A milling spindle is driven by a flat belt from a motor beside it. Datum: the spindle's axis on the flat top of its housing, 80 x 64 mm; the axis leans 20° from plumb, toward the motor. The spindle's pulley has a 26 mm hub that passes down into the housing; its rim is 24 mm across. The motor's axis is parallel, 65 mm away, with a 72 mm pulley. The belt, 16 mm wide, runs 17 to 33 mm above the datum. The 10 kg motor, 130 mm square at its foot, stands on a 12 mm lid, its flange face at 62 mm, and the lid must shift a little to tension the belt. Design the case between housing and lid. It keeps chips out, and the belt must be changeable with the motor in place. Four a year.

The case carries the motor as well as guarding the belt, so it is a stiff box milled from one block of aluminium 6061-T6, 50 mm high, with an 8 mm floor and side walls of 14 mm. A folded cover would let the motor tremble.

The pocket leaves 18 mm beside the large pulley. A 32 mm hole in the floor clears the 26 mm hub, and four M5 screws round it go down into the housing.

Four M6 threads in the rim hold the lid. The end wall beyond the motor is 28 mm thick, which gives two of them room and a tensioning screw something solid to bear on.

For the belt there is a window of 72 x 30 mm in each side, level with the large pulley. Two M4 threads beside each take a cover that keeps chips out.

CAD program (FreeCAD, mm):

```python
"""Belt case. The belt is fitted and its tension is measured through a window in each side."""

import math

import FreeCAD as App
import Part
from FreeCAD import Vector

REAR = Vector(0, 1, 0)
FRONT = Vector(0, -1, 0)
UP = Vector(0, 0, 1)
PITCH = {4: 0.7, 5: 0.8, 6: 1, 8: 1.25, 10: 1.5, 12: 1.75, 16: 2, 20: 2.5}
CLEAR = {4: 4.5, 5: 5.5, 6: 6.6, 8: 9, 10: 11, 12: 13.5, 16: 17}
CASE_SCREWS = [(x, y) for x in (-27, 27) for y in (-22, 22)]
CASE_H = 50
CASE_FLOOR = 8
MOTOR_X = 65
LID_SCREWS = [(x, y * way) for x, y in ((-45, 25), (140, 45)) for way in (-1, 1)]
CASE_END = 150
CASE_HALF = 68
WINDOW = (72, 30)
WINDOW_Z = 27
COVER_SCREWS = (-42, 42)


def level(points, z):
    return [Vector(x, y, z) for x, y in points]


def plate(corners, thick, z=0):
    """A polygon, extruded; the third number rounds that corner."""
    points = level([corner[:2] for corner in corners], z)
    arcs = []
    for i, (x, y, radius) in enumerate(corners):
        corner = points[i]
        back = (points[i - 1] - corner).normalize()
        ahead = (points[(i + 1) % len(points)] - corner).normalize()
        half = back.getAngle(ahead) / 2
        reach = radius / math.tan(half)
        inward = (back + ahead).normalize()
        middle = corner + inward * (radius / math.sin(half) - radius)
        arcs.append((corner + back * reach, middle, corner + ahead * reach))
    edges = []
    for i, arc in enumerate(arcs):
        edges.append(Part.Arc(*arc).toShape())
        edges.append(Part.makeLine(arc[2], arcs[(i + 1) % len(arcs)][0]))
    return Part.Face(Part.Wire(edges)).extrude(UP * thick)


def drill(body, spots, out, d, depth):
    """Holes into a face that looks toward out."""
    for spot in spots:
        body = body.cut(Part.makeCylinder(d / 2, depth, spot, out * -1))
    return body


def tap(body, spots, out, d, depth):
    """Blind threads; the core drill runs on for three pitches."""
    pitch = PITCH[d]
    body = drill(body, spots, out, d, depth)
    return drill(body, spots, out, round(d - pitch + 0.01, 1), depth + 3 * pitch)


def case_outline(end):
    return [(-54, -40, 10), (10, -CASE_HALF, 30), (end, -CASE_HALF, 12), (end, CASE_HALF, 12), (10, CASE_HALF, 30), (-54, 40, 10)]


p = plate(case_outline(CASE_END), CASE_H)
p = p.cut(plate([(-36, -31, 8), (14, -54, 20), (122, -54, 12), (122, 54, 12), (14, 54, 20), (-36, 31, 8)], CASE_H, CASE_FLOOR))
p = drill(p, [Vector(0, 0, CASE_FLOOR)], UP, 32, CASE_FLOOR)
p = drill(p, level(CASE_SCREWS, CASE_FLOOR), UP, CLEAR[5], CASE_FLOOR)
p = tap(p, level(LID_SCREWS, CASE_H), UP, 6, 16)

window = Part.makeBox(WINDOW[0], 2 * CASE_HALF, WINDOW[1], Vector(MOTOR_X - WINDOW[0] / 2, -CASE_HALF, WINDOW_Z - WINDOW[1] / 2))
window = window.makeFillet(8, [e for e in window.Edges if e.BoundBox.YLength > CASE_HALF])
p = p.cut(window)

for way in (FRONT, REAR):
    p = tap(p, [Vector(MOTOR_X + x, way.y * CASE_HALF, WINDOW_Z) for x in COVER_SCREWS], way, 4, 10)

result = p.removeSplitter()
Part.show(result)
```
